This plate closes the open end of a floor scrubber's brush deck and carries one end of the roller. It comes off by hand each day, so that the roller can slide out. Coordinates are y to the rear and z up, from the machine's datum.

- Roller axis: y -130, z 80. Its bearing housing has a 40 mm spigot and three M4 screws from outside on a 50 mm circle, one straight up.
- The deck wall has 5 mm pegs at (-192, 88) and (-92, 134), and takes M4 thumb screws at (-192, 62) and (-73, 118). Its opening is a 104 mm hole round the roller axis, open below; behind the axis it runs on for the drawer, up to z = 99.
- A rubber skirt is screwed on with M4 at (-172, 54) and (-98, 54).
- A debris drawer slides out past the plate. Its sloping lip rises to the rear at 50 degrees from (-101, 31); its end wall starts at y = -76 and reaches up to z = 97, and a tab at y = -55 rises to z = 122.
- A cover flange stands ahead of y = -197 from z = 102 to 120.

Load: 100 N at the roller axis. Water, detergent and grit. 300 a year.

The plate has to find its place by itself and carry 100 N in dirty water. I laser-cut it from 4 mm stainless 304, tumble the edges because hands meet them daily, and passivate it. Four millimetres give the M4 screws of housing and skirt nearly six turns of thread.

The pegs carry and locate: their holes are 5.2 mm, so the plate slips on with only 0.2 mm of play. The thumb screws only hold it on, through 4.5 mm holes. The spigot sits in a 40.3 mm hole.

The outline follows the neighbours. The lower rear corner is cut parallel to the drawer's lip, 1.5 mm clear, up to z = 61.3, and the rear edge then rises at y = -77.5, 1.5 mm from the drawer's end wall, so the drawer comes out with the plate in place. The upper front corner slopes from (-202, 92) to (-188, 113) and passes behind the cover flange. All corners have a 3 mm radius.

Two places decide whether the plate keeps dirty water in. The upper edge steps up at (-178, 113), where the plate laps the roller's hole by 6 mm; a step at (-165, 113) would bare the hole in a gap 10 mm long and 3 mm wide. And if the cut along the lip ended at z = 54, a slot of 7.7 mm would stand open between the rear edge and the drawer's end wall. The 1.5 mm that is left there lets the drawer slide, and a little spray can still pass.

The part in FreeCAD (millimetres):

```python
"""Idler plate. Hangs on two pegs, under two thumb screws. Its sloped front corner passes the side panel's flange."""

import math
import FreeCAD as App
import Part
from FreeCAD import Vector

CLEAR = {3: 3.4, 4: 4.5, 5: 5.5, 6: 6.6, 8: 9, 10: 11}  # ISO 273 medium
BRUSH_Y = -130
BRUSH_D = 100
DECK_LIFT = 30
BRUSH_Z = BRUSH_D / 2 + DECK_LIFT
DECK_T = 4
HOOD_Y = -188
HOOD_Z = 138
DECK_LOW = 46
HOUSING_D = 40
HOUSING_CIRCLE = 25
HOUSING_SCREWS = (90, 210, 330)
IDLER_SCREWS = [(-192, 62), (-73, 118)]
IDLER_PEGS = [(-192, 88), (-92, 134)]
SKIRT_LOW = DECK_LIFT + 1
SKIRT_SCREW_Z = 54
SKIRT_SCREW_Y = (-172, -98)
RAMP_TIP = (-101, SKIRT_LOW)
RAMP_ANGLE = 50
CUT_TOP = 61.3  # the cut along the drawer's lip ends here, and the rear edge rises 1.5 ahead of the drawer's end wall


def sin(a):
    return math.sin(math.radians(a))


def cos(a):
    return math.cos(math.radians(a))


def tan(a):
    return math.tan(math.radians(a))


def ring(radius, angles, centre=(0, 0)):
    return [(centre[0] + radius * cos(a), centre[1] + radius * sin(a)) for a in angles]


def outline(points, radius):
    """A closed outline with rounded corners."""
    points = [Vector(0, y, z) for y, z in points]
    corners, edges = [], []
    for a, here, c in zip(points[-1:] + points, points, points[1:] + points[:1]):
        u, v = (a - here).normalize(), (c - here).normalize()
        half = math.degrees(u.getAngle(v)) / 2
        corners.append([here + u * (radius / tan(half)), here + (u + v).normalize() * (radius / sin(half) - radius), here + v * (radius / tan(half))])
    for this, following in zip(corners, corners[1:] + corners[:1]):
        edges.append(Part.Arc(*this).toShape())
        edges.append(Part.LineSegment(this[-1], following[0]).toShape())
    return Part.Wire(edges)


def holes(d, points):
    return [Part.makeCylinder(d / 2, DECK_T + 2, Vector(-1, y, z), Vector(1, 0, 0)) for y, z in points]


SKIRT_SCREWS = [(y, SKIRT_SCREW_Z) for y in SKIRT_SCREW_Y]


def ramp_line(z, clear=0):
    """The point at this height on the ramp's face, or so far ahead of it."""
    return (RAMP_TIP[0] + (z - RAMP_TIP[1]) / tan(RAMP_ANGLE) - clear / sin(RAMP_ANGLE), z)


# The step at (-178, 113) laps the roller's hole in the deck wall by 6
profile = outline([(HOOD_Y - 14, DECK_LOW), ramp_line(DECK_LOW, 1.5), ramp_line(CUT_TOP, 1.5), (ramp_line(CUT_TOP, 1.5)[0], 102), (-62, 106), (-62, HOOD_Z + 5), (-158, HOOD_Z + 5), (-178, 113), (HOOD_Y, 113), (HOOD_Y - 14, 92)], 3)
plate = Part.Face(profile).extrude(Vector(DECK_T, 0, 0))

cutters = holes(HOUSING_D + 0.3, [(BRUSH_Y, BRUSH_Z)])
cutters += holes(4, ring(HOUSING_CIRCLE, HOUSING_SCREWS, (BRUSH_Y, BRUSH_Z)) + SKIRT_SCREWS)
cutters += holes(CLEAR[4], IDLER_SCREWS)
cutters += holes(5.2, IDLER_PEGS)

result = plate.cut(cutters)
Part.show(result)
```
